Each mounting point of a hobby servo is cushioned by a rubber grommet, 4.4 mm high with a 2.5 mm bore, standing on the chassis. This part stops the user from crushing the rubber, however hard the 2.0 mm screw with its 6.9 mm washer head is driven; it also spreads the screw's clamping load, which comes down the sleeve, on the chassis face. There are four to a servo, so 800,000 a year, used indoors.

To limit the squeeze, a rigid sleeve must run from chassis to screw head. Mine is 4.5 mm high with its flange at the chassis: the flange takes up 0.25 mm, so 4.25 mm is left for a 4.4 mm grommet. The rubber is nipped by 0.15 mm, more at the bend and the rim, and then the screw tightens metal on metal.

At 800,000 a year it is drawn in stages from brass strip, which stretches well, and nickel plated. The wall is 0.25 mm: 2.6 mm outside, so it stays put in the 2.5 mm bore, and 2.1 mm inside to pass the screw. The flange is rolled to 4.8 mm across. The barrel bends outward on a 0.5 mm radius and the rim curls back toward the rubber, so the chassis meets a smooth rounded face and no cut edge.

CAD program (build123d, mm):

```python
"""Eyelet. Its flange is rolled: the barrel's bend runs on past the flat, and the rim curls back."""

from math import asin, cos, pi, sin
from build123d import *

EYELET_D, EYELET_H, EYELET_FLANGE_D, EYELET_T, EYELET_R = 2.6, 4.5, 4.8, 0.25, 0.5


def polar(r, angle):
    return r * cos(angle), r * sin(angle)


r, roll = EYELET_D / 2, EYELET_R + EYELET_T
curl = asin((EYELET_FLANGE_D / 2 - r - EYELET_R) / roll)
with BuildPart() as eyelet:
    with BuildSketch(Plane.XZ):
        with Locations((r + EYELET_R, roll)):
            Circle(roll)
            Circle(EYELET_R, mode=Mode.SUBTRACT)
            Polygon((0, 0), (-EYELET_H, 0), (0, -EYELET_H), polar(EYELET_H, curl - pi / 2), align=None, mode=Mode.INTERSECT)
        with Locations((r - EYELET_T, roll)):
            Rectangle(EYELET_T, EYELET_H - roll, align=Align.MIN)
    revolve(axis=Axis.Z)

result = eyelet.part
```
